A small drone's vision computer gives off 6 W inside a closed plastic belly. The heat must leave through the floor. Heights are from the floor's underside.

- Floor: 1.5 mm thick, with a window 40.6 mm along the flight direction and 33 mm across. The part is bonded in from inside and closes the window.
- Above it, a soft 24 × 24 mm thermal pad has its lower face at height 5.
- Below it, the drone's feet leave 3 mm to the ground, and the part must not touch down.
- Air flows past underneath in flight.
- Every gram counts, and rain reaches the outside. 4,000 a year.

Bare aluminium the size of the window has only about 13 cm² to the air. With perhaps 50 W/m²K under a flying drone, 6 W would need some 90 K. Nine fins bring the surface to about 38 cm², and the estimate falls to roughly 32 K, still to be tested.

The fins run in the flight direction, so the part is a constant section: extruded in 6063-T6, sawn to 40 mm, tumbled and anodised black against weather.

The base is 3.5 mm thick and fills the height between floor and thermal pad. It is 38 mm wide, so a ledge of 2.5 mm rests on the floor at each side and takes the adhesive. At the ends only 0.3 mm remains for it to fill. The fins are 3.5 mm high. They pass through the floor and stand 2 mm into the air, which leaves 1 mm above the ground.

The model, in CadQuery:

```python
"""Belly sink, drawn upside down: z = 0 is the face under the thermal pad, at height 5, and the fins point up."""

import cadquery as cq

BELLY_SINK = (40, 32)


def finned(width, base, height, count, fin, reach):
    """The section of a heat sink: its base on z = 0, and count fins spread over reach."""
    corners = [(-width / 2, 0), (width / 2, 0), (width / 2, base)]
    for k in range(count):
        y = reach / 2 - k * reach / (count - 1)
        corners += [(y + fin * 0.65, base), (y + fin * 0.45, height), (y - fin * 0.45, height), (y - fin * 0.65, base)]
    return corners + [(-width / 2, base)]


BELLY_SECTION = finned(BELLY_SINK[1] + 6, 3.5, 7, 9, 1.5, BELLY_SINK[1] - 2)

sink = (
    cq.Workplane("YZ")
    .workplane(offset=-BELLY_SINK[0] / 2)
    .polyline(BELLY_SECTION)
    .close()
    .extrude(BELLY_SINK[0])
)

result = sink
```
